Two of these clamp each plastic end piece of a ball carriage to the steel body with about 550 N apiece, and must stay tight while the front plate is taken off to change a seal. From the end piece's front face, a window 10 mm high goes 6 mm deep, then a 6.5 mm hole runs 12 mm to the body, where an M6 thread begins 2.5 mm below the surface and is 10 mm long. The front plate, 1 mm thick, lies on that front face and is held at the same spot by an M4 x 8 button-head screw. The carriages need 80,000 a year.

Two joints on one axis, to be undone separately, lead to a screw whose own head is tapped. It is cold-headed from C10C with a rolled thread, which suits the number; the head is then drilled and tapped M4, and the screw zinc-plated.

- **Collar:** 9.5 mm across. On the 6.5 mm hole it bears with 550 N / 37.7 mm² = 15 MPa, mild enough for plastic under lasting load.
- **Head:** 6 mm high, so it ends flush with the front face and backs the plate.
- **Shank:** 22 mm long, which puts 7.5 mm in the M6 thread, including the 0.6 mm end chamfer.
- **Socket:** for a 4 mm key and 2.2 mm deep, above the M4 thread. The plate's screw still reaches 4.8 mm into that thread.
- **Radius:** 0.25 mm under the collar, with no undercut to head.
- **Locking:** thread locker on the M6 thread. Both threads are right-handed, so undoing the plate's screw also pulls this one loose, and 550 N takes only 0.2 x 550 N x 6 mm, about 0.7 Nm, to tighten. Without the locker it could turn out with the M4 screw.

The model, in CadQuery:

```python
"""Collar screw. Clamps the end piece; its head is tapped under the key's socket and carries the front plate.

The origin is on the axis at the collar's underside, with the head toward +z; the end piece's front face is at z = 6.
"""

import math

import cadquery as cq

SCREW_D = 4
SCREW_THREAD, SCREW_DRILL, SCREW_CORE = 8.5, 10.5, 3.3  # in the collar screw
COLLAR_D, COLLAR_H, COLLAR_R, HEAD_D = 9.5, 1.5, 0.25, 7
SHANK_D = 6
SHANK_L = 22
SHANK_CHAMFER = 0.6
SOCKET_AF, SOCKET_DEPTH = 4.1, 2.2  # for a 4 mm key
WINDOW_DEPTH = 6

screw = (
    cq.Workplane("XY")
    .circle(COLLAR_D / 2).extrude(COLLAR_H)
    .faces(">Z").workplane()
    .circle(HEAD_D / 2).extrude(WINDOW_DEPTH - COLLAR_H)
    .faces("<Z").workplane()
    .circle(SHANK_D / 2).extrude(SHANK_L)
)
# both edges of the collar's top, and the shank's root
screw = (
    screw.edges("%CIRCLE")
    .filter(
        lambda e: abs(e.Center().z - COLLAR_H) < 0.01
        or (abs(e.Center().z) < 0.01 and e.radius() < HEAD_D / 2)
    )
    .fillet(COLLAR_R)
)
screw = screw.faces("<Z").edges().chamfer(SHANK_CHAMFER)
socket = (
    cq.Workplane("XY", origin=(0, 0, WINDOW_DEPTH))
    .polygon(6, SOCKET_AF / math.cos(math.pi / 6))
    .extrude(-SOCKET_DEPTH)
)
screw = (
    screw.cut(socket)
    .faces(">Z").workplane()
    .cboreHole(SCREW_CORE, SCREW_D, SCREW_THREAD, SCREW_DRILL)
)

result = screw
```
